A robot's carriage runs on profile rails along the outer sides of two welded beams. This part is the seat under the middle 2,000 mm of one rail.

- Welded to the beam's side; the rail's seat must lie 20 mm out from that face.
- Rail: 34 mm wide, lying on its side, held by M8 screws every 80 mm from mid-length. The screws reach 18 mm past the rail's base.
- Guide blocks pass 7.5 mm above the plane of the rail's base, on both sides of the rail.
- Load: up to 10.8 kN across the rail, downward, possibly all under one block with a steel body 80 mm long. The screws should not have to carry it.
- The rail must run straight although the bed is welded.
- Quantity: 120 a year.

The weight acts across the rail, so a flat seat would leave it to the friction of the screws. I give the pad a slot with a ledge on each side, and the rail rests on the lower one. The ledges are 5 mm high, which leaves 2.5 mm under the passing blocks. If one block carries everything, the pressure on the ledge is 10,800/(80 × 5) = 27 MPa.

The pad is S235 flat bar, 50 mm wide and 25 mm high, sawn to 2,000 mm and welded on. Welding pulls it out of line, so the slot is milled only after the bed has been stress relieved. The slot is 34.15 mm wide, so the rail drops in with 0.15 mm of room and is set against the lower ledge.

Under the slot 20 mm of steel remains. The 25 M8 threads go right through it and take the full 18 mm of screw.

CAD program (OpenSCAD, mm):

```openscad
// Rail pad, laid flat: z = 0 is the face welded to the beam, z points out from it and x runs along the rail.
// middle: how far the pad's middle lies from the rail's.

$fn = 96;
eps = 0.01;

PAD_W = 50;  // the bar's width
PAD_T = 20;  // the steel left under the slot
LEDGE = 5;  // each rail lies in a milled slot, on the ledge that sets its line and bears its load
RAIL_ROOM = 0.15;
MID_PAD_L = 2000;  // the middle one of three pads that lie end to end under the rail
RAIL_L = 5680;
RAIL_W = 34;
RAIL_PITCH = 80;
RAIL_COUNT = floor(RAIL_L / RAIL_PITCH);
RAIL_HOLES = [for (i = [0 : RAIL_COUNT - 1]) (i - (RAIL_COUNT - 1) / 2) * RAIL_PITCH];
THREAD_D = 8;

RAIL_SLOT = RAIL_W + RAIL_ROOM;
length = MID_PAD_L;
middle = 0;

// A box between bounds.
module block(x0, x1, y0, y1, z0, z1) {
    translate([x0, y0, z0])
        cube([x1 - x0, y1 - y0, z1 - z0]);
}

// A thread right through a wall whose outer face is at z = 0.
module threaded(d, wall) {
    translate([0, 0, -wall - eps])
        cylinder(d = d, h = wall + 2 * eps);
}

difference() {
    block(-length / 2, length / 2, -PAD_W / 2, PAD_W / 2, 0, PAD_T + LEDGE);
    block(-length / 2 - eps, length / 2 + eps, -RAIL_SLOT / 2, RAIL_SLOT / 2, PAD_T, PAD_T + LEDGE + eps);
    for (x = RAIL_HOLES)
        if (abs(x - middle) < length / 2)
            translate([x - middle, 0, PAD_T])
                threaded(THREAD_D, PAD_T);
}
```
